This part locks a slide-in power module into its cage and lets a thumb free it; 20,000 are needed a year. With x from the case front and z from its underside, it works against the inner face of a 0.8 mm side wall, which has holes for 2.5 mm rivets at x 42.3, z 19.3 and 25.3, and a window from x 11.5 to 20.5, z 27.8 to 33.5. Through that window it must catch a cage edge at x 12.2, standing 2 to 2.5 mm out of the wall, hold a 100 N pull, and ride in by itself when the module is pushed home; a plastic thumb pad, centred on z 29.5, will be moulded round its front end between x -20.5 and -8.8, release should take 5 to 15 N, and the front panel's slot (z 23.9 to 35.1) stops it after 6 mm of inward travel, while a lid occupies everything above z 34.6.

Spring, tooth and thumb lever can be one strip, so there is no pivot to wear. I choose hard 301 stainless, 0.7 mm thick, stamped in a progressive die and tumbled.

The leaf is 12 mm wide from the rivets to the tooth. Pressed 55 mm from its root, it needs about 8 N to sink the tooth 2.2 mm. At the panel's stop the flat leaf sees roughly 12 N and 12 x 55 / 0.98 = 670 MPa at the root, below the strip's yield of about 1,000; the narrower section at the rivet holes needs testing.

The tooth, 0.3 mm behind the cage edge, is a flange, 7 mm long, bent 45 degrees out of the upper edge. Its radius is 2.8, four thicknesses, because hard strip cracks in tight bends. The cage meets the flange edge-on, where it is stiff; behind a 1 mm tip it ramps down over 6 mm.

To leave height for that bend, the leaf drops behind the panel. In front it is 9 mm wide, centred on the pad, with a 2.6 mm hole that the plastic runs through.

CAD program (CadQuery, mm):

```python
"""Latch leaf."""

from math import cos, radians, sin, tan
import cadquery as cq

W = 50.5
T = 0.8
RIVET_HOLE = 2.6
HANDLE_Z = 29.5
LEAF_T, LEAF_W, LEAF_X, LEAF_Y = 0.7, 9, (-14.5, 45.5), W - T
LEAF_ZS, LEAF_DROP = (16.3, 28.3), (3, 9)  # inside the case the leaf drops under its tooth and is wider
LEAF_RIVETS = [(42.3, 19.3), (42.3, 25.3)]
LEAF_KEY_X, LEAF_KEY_D = -11.8, 2.6  # the plastic runs through this hole
TOOTH_X, TOOTH_OUT = 12.5, 2.2  # its square front edge, and how far it stands out of the wall
TOOTH_L = 7
TOOTH_TIP = 1
TOOTH_ANGLE = 45
TOOTH_R = 4 * LEAF_T


def about(middle, width):
    return middle - width / 2, middle + width / 2


(front, rear), (low, high), (bottom, top) = LEAF_X, LEAF_ZS, about(HANDLE_Z, LEAF_W)
y, a = LEAF_Y - LEAF_T / 2, radians(TOOTH_ANGLE)
lead_in = (TOOTH_R + LEAF_T / 2) * tan(a / 2)
flank = (W + TOOTH_OUT - y - LEAF_T / 2 * cos(a)) / sin(a)
tip = (y + flank * sin(a), high + lead_in + flank * cos(a))

leaf = (
    cq.Workplane("XZ", origin=(0, LEAF_Y, 0))
    .polyline([
        (front, bottom), (LEAF_DROP[0], bottom), (LEAF_DROP[1], low), (rear, low), (rear, high), (TOOTH_X - 2, high),
        (sum(LEAF_DROP) / 2, top), (front, top),
    ])
    .close()
    .extrude(LEAF_T)
    .edges("|Y")
    .fillet(1)
    .pushPoints(LEAF_RIVETS)
    .circle(RIVET_HOLE / 2)
    .cutBlind(LEAF_T)
    .pushPoints([(LEAF_KEY_X, HANDLE_Z)])
    .circle(LEAF_KEY_D / 2)
    .cutBlind(LEAF_T)
)

# the tooth is a flange that meets the cage edge on, from the wall to its tip
bend_y = LEAF_Y + TOOTH_R  # the bend's centre, level with the leaf's top edge
outer_r = TOOTH_R + LEAF_T
across = (-cos(a) * LEAF_T / 2, sin(a) * LEAF_T / 2)  # half the sheet, square to the flank
tooth = (
    cq.Workplane("YZ", origin=(TOOTH_X, 0, 0))
    .moveTo(LEAF_Y - LEAF_T, high - 1)
    .lineTo(LEAF_Y - LEAF_T, high)
    .threePointArc(
        (bend_y - outer_r * cos(a / 2), high + outer_r * sin(a / 2)),
        (bend_y - outer_r * cos(a), high + outer_r * sin(a)),
    )
    .lineTo(tip[0] + across[0], tip[1] + across[1])
    .lineTo(tip[0] - across[0], tip[1] - across[1])
    .lineTo(bend_y - TOOTH_R * cos(a), high + TOOTH_R * sin(a))
    .threePointArc(
        (bend_y - TOOTH_R * cos(a / 2), high + TOOTH_R * sin(a / 2)),
        (LEAF_Y, high),
    )
    .lineTo(LEAF_Y, high - 1)
    .close()
    .extrude(TOOTH_L)
)

# its ramp
ramp = (
    cq.Workplane(cq.Plane((TOOTH_X, *tip), (1, 0, 0), (0, -cos(a), sin(a))))
    .polyline([(TOOTH_TIP, 0), (TOOTH_L, lead_in - flank), (TOOTH_L, 0)])
    .close()
    .extrude(LEAF_T, both=True)
)

result = leaf.union(tooth).cut(ramp)
```
